One side of a robot's tilting wrist hangs on a hollow pivot, through which a 6 mm shaft runs at up to 6,300 rpm to drive the tool. Distances count outwards along the tilt axis from the tool's axis: the wrist body offers a 46 mm bore down to a seat at 22 mm, with four M2.5 threads on a 41 mm circle and a 31 mm hole beyond; the fork's cheek begins at 31 mm and holds a 35 × 47 × 7 mm bearing there; the shaft needs two 6 × 15 × 5 mm bearings, with a bevel gear's back and its 1 mm shim ending at 20 mm, and a belt pulley outside, its shim starting at 38 mm. At 20 Nm of roll torque the pivot takes about 330 N radially, in grease on the inside, and 3,000 are built a year.

Concentricity matters most: the wrist's pivot and the fast shaft share one axis. A part turned from 6061-T6 bar gives both, and 330 N is a small load for aluminium of this section.

The flange is 45.98 mm in diameter, fits the wrist's bore with 0.02 mm play and is 5 mm thick. Behind it a 36.2 mm neck leaves room for the M2.5 heads, and its step to the journal is the shoulder for the large bearing. The journal is 35.02 mm, a light press for the inner ring.

The two small bearings sit in pockets 5 mm deep at either end, flush with the faces at 20 and 38 mm. Their centres are 13 mm apart, as far as this length allows, to steady the shaft between belt pull and gear force. The 12 mm bore between them leaves a shoulder for each outer ring. A 22 mm nose reaches 2 mm past the seat towards the gear.

The part in build123d (millimetres):

```python
"""Trunnion. The tilt axis is y, and y = 0 is the tool's axis; outwards is -y, so the seat at 22 mm lies at y = -22."""

import math
from typing import NamedTuple
from build123d import *

LEAD_IN = 0.5
TRAVEL = 1.5  # a motor slides this far each way to tighten its belt
PITCH = {2: 0.4, 2.5: 0.45, 3: 0.5, 4: 0.7, 5: 0.8, 12: 1}
CLEARANCE = {2: 2.4, 2.5: 2.9, 3: 3.4, 4: 4.5, 5: 5.5}
WASHER = {3: (3.2, 7, 0.5), 4: (4.3, 9, 0.8)}  # ISO 7089: bore, outside, thickness
DRILL_POINT = math.tan(math.radians(20))


def sign(up):
    return -1 if up[0] == "-" else 1


def spot(axis, u, v, level):
    return Vector({"x": (level, u, v), "y": (u, level, v), "z": (u, v, level)}[axis[-1]])


def facing(up, at, level, across=(1, 0)):
    """The place whose z points along up and whose x points along across."""
    return Plane(spot(up, *at, level), spot(up, *across, 0), spot(up, 0, 0, sign(up))).location


def polar(at, r, angle):
    return at[0] + r * math.cos(math.radians(angle)), at[1] + r * math.sin(math.radians(angle))


def ring(pcd, count, first=0, at=(0, 0)):
    return [polar(at, pcd / 2, first + 360 * k / count) for k in range(count)]


def arcs(chain, inset=0):
    """Start, middle and end of each arc of a chain; straight tangents join them."""
    ways = [math.degrees(math.atan2(b[1] - a[1], b[0] - a[0]) - math.acos((a[2] - b[2]) / math.dist(a[:2], b[:2])))
        for a, b in zip(chain, chain[1:] + chain[:1])]
    found = []
    for k, (u, v, r) in enumerate(chain):
        sweep = (ways[k] - ways[k - 1]) % 360 - 360 * (r < 0)
        found.append([polar((u, v), r - inset, ways[k - 1] + sweep * part) for part in (0, 0.5, 1)])
    return found


def outline(chain, axis="z", level=0, inset=0):
    bows = [[spot(axis, *p, level) for p in arc] for arc in arcs(chain, inset)]
    return Wire([edge for a, b in zip(bows, bows[1:] + bows[:1]) for edge in (Edge.make_three_point_arc(*a), Edge.make_line(a[2], b[0]))])


def prism(chain, axis, *levels, rounds=()):
    """A chain drawn through levels, each a number or (level, inset); rounds lists (level, edge radius)."""
    body = Solid.make_loft([outline(chain, axis, *(h if isinstance(h, tuple) else (h,))) for h in levels], ruled=True)
    for level, r in rounds:
        body = body.fillet(r, body.edges().filter_by_position(Axis((0, 0, 0), spot(axis, 0, 0, 1)), level - 0.01, level + 0.01))
    return body


def turned(axis, profile, at=(0, 0)):
    """A closed profile of (r, level) or (r, level, corner radius) revolved about an axis through at."""
    corners = [spot(axis, at[0] + p[0], at[1], p[1]) for p in profile]
    face = Face(Wire.make_polygon(corners))
    for p, corner in zip(profile, corners):
        if len(p) > 2:
            face = face.fillet_2d(p[2], [face.vertices().sort_by_distance(corner)[0]])
    return Solid.revolve(face, 360, Axis(spot(axis, *at, 0), spot(axis, 0, 0, 1)))


def stepped(axis, *steps, at=(0, 0)):
    """A stepped round from level, diameter, level, diameter, ..., level."""
    walls = [(d / 2, h) for k, d in enumerate(steps[1::2]) for h in (steps[2 * k], steps[2 * k + 2])]
    return turned(axis, [(0, steps[0]), *walls, (0, steps[-1])], at)


def bow(axis, at, r, first, last, width, level, other):
    """A curved slot about at, whose round ends have their centres at the angles first and last."""
    sides = [[polar(at, r + way * width / 2, angle) for angle in (first, (first + last) / 2, last)] for way in (1, -1)]
    ends = [[polar(polar(at, r, angle), width / 2, angle + way * turn) for turn in (0, 90, 180)] for angle, way in ((first, -1), (last, 1))]
    rim = Wire([Edge.make_three_point_arc(*[spot(axis, *p, level) for p in arc]) for arc in sides + ends])
    return Solid.extrude(Face(rim), spot(axis, 0, 0, other - level))


class Cut(NamedTuple):
    """One machined feature, cut from the side up, between the levels top and floor.
    face and pocket take a chain (with d, an island of that diameter stays at along);
    seat, spigot, bore, spot, drill, ream, tap and slot take centres and a diameter;
    notch takes its inner and outer end and a width; track takes a centre, a width, and as along its radius and end angles."""
    kind: str
    up: str
    top: float
    floor: float
    at: list
    d: float = 0
    along: tuple = (0, 1)


class Bolts(NamedTuple):
    """A pattern of screws whose heads look along up and bear on the level seat; over a slot or a terminal each has a washer."""
    size: float
    length: float
    up: str
    seat: float
    at: list
    standard: str = "ISO4762"
    washer: bool = False

    @property
    def lift(self):
        return WASHER[self.size][2] if self.washer else 0

    def clear(self, face):
        """Clearance holes, drilled from the mating face."""
        return Cut("drill", flipped(self.up), face, self.seat + sign(self.up), self.at, CLEARANCE[self.size])

    def through(self, face):
        """Clearance holes, drilled from the head's side."""
        return Cut("drill", self.up, self.seat, face - sign(self.up), self.at, CLEARANCE[self.size])

    def sunk(self, top, d):
        return Cut("spot", self.up, top, self.seat, self.at, d)

    def slots(self, face, along):
        return Cut("slot", self.up, self.seat, face - sign(self.up) * 0.5, self.at, CLEARANCE[self.size], along)

    def tapped(self, face):
        return Cut("tap", self.up, face, self.seat - sign(self.up) * (self.length - self.lift + 2 * PITCH[self.size]), self.at, self.size)

    def places(self, frame):
        return [frame * facing(self.up, at, self.seat) for at in self.at]


def flipped(up):
    return ("+" if sign(up) < 0 else "-") + up[1]


def cutters(cut):
    """The solids that a feature takes away."""
    kind, up, top, floor, at, d, along = cut
    s, r = sign(up), d / 2
    if kind in ("face", "pocket"):
        return [prism(at, up, floor, top) - stepped(up, floor, d, top, at=along) if d else prism(at, up, floor, top)]
    if kind == "slot":
        return [prism([(u + way * along[0], v + way * along[1], r) for way in (-TRAVEL, TRAVEL)], up, floor, top) for u, v in at]
    if kind == "notch":
        return [prism([(*end, r) for end in at], up, floor, top)]
    if kind == "track":
        return [bow(up, at[0], *along, d, floor, top)]
    if kind == "spigot":
        profile = [(r, floor), (r + 4, floor), (r + 4, top), (r - LEAD_IN, top), (r, top - s * LEAD_IN)]
    elif kind == "seat":
        profile = [(0, floor), (r, floor), (r, top - s * LEAD_IN), (r + LEAD_IN, top), (0, top)]
    elif kind == "tap":
        core, deep = (d - PITCH[d]) / 2, floor - s * 2 * PITCH[d]
        profile = [(0, deep - s * core * DRILL_POINT), (core, deep), (core, floor), (r, floor), (r, top), (0, top)]
    elif kind == "ream":
        core, deep = round(d - 0.2, 1) / 2, floor - s * 0.6
        profile = [(0, deep - s * core * DRILL_POINT), (core, deep), (core, floor), (r, floor), (r, top), (0, top)]
    elif kind == "drill":
        profile = [(0, floor - s * r * DRILL_POINT), (r, floor), (r, top), (0, top)]
    else:
        profile = [(0, floor), (r, floor), (r, top), (0, top)]
    return [turned(up, profile, centre) for centre in at]


WRIST_BEARING = (35, 47, 7)  # 6807
SHAFT_BEARING = (6, 15, 5)  # 696
FORK_CHEEK_Y = 31
TRUNNION_D = 46
TRUNNION_Y = -22
TRUNNION_BOLTS = Bolts(2.5, 10, "-y", TRUNNION_Y - 5, ring(41, 4, 45))
FIT = 0.02  # play of a pilot, and interference of a large bearing on its journal
TRUNNION_END = -FORK_CHEEK_Y - WRIST_BEARING[2]
MITRE_BACK, SHIM = 19, (6, 9, 1)
TRUNNION_NOSE = -MITRE_BACK - SHIM[2]
N7 = 0.012  # interference of a small bearing's outer ring
JOURNAL_R, BORE_R = (WRIST_BEARING[0] + FIT) / 2, (SHAFT_BEARING[1] - N7) / 2
TRUNNION = [(BORE_R + 0.4, TRUNNION_NOSE), (11, TRUNNION_NOSE), (11, TRUNNION_Y), (TRUNNION_D / 2 - 0.5, TRUNNION_Y),
    ((TRUNNION_D - FIT) / 2, TRUNNION_Y - 0.5), ((TRUNNION_D - FIT) / 2, TRUNNION_BOLTS.seat),
            (18.1, TRUNNION_BOLTS.seat), (18.1, -FORK_CHEEK_Y), (JOURNAL_R, -FORK_CHEEK_Y), (JOURNAL_R, TRUNNION_END + 0.5), (JOURNAL_R - 0.5, TRUNNION_END),
            (BORE_R + 0.4, TRUNNION_END), (BORE_R, TRUNNION_END + 0.4),
            (BORE_R, TRUNNION_END + SHAFT_BEARING[2]), (6, TRUNNION_END + SHAFT_BEARING[2]), (6, TRUNNION_NOSE - SHAFT_BEARING[2]),
            (BORE_R, TRUNNION_NOSE - SHAFT_BEARING[2]), (BORE_R, TRUNNION_NOSE - 0.4)]
TRUNNION_CUTS = [TRUNNION_BOLTS.clear(TRUNNION_Y)]
blank = turned("y", TRUNNION)
cuts = TRUNNION_CUTS

with BuildPart() as piece:
    add(blank)
    for stage in (("face", "pocket"), ("bore", "spot"), ("seat", "spigot", "slot", "track", "notch"), ("drill", "ream", "tap")):
        if solids := [solid for cut in cuts if cut.kind in stage for solid in cutters(cut)]:
            add(solids, mode=Mode.SUBTRACT)

result = piece.part
```
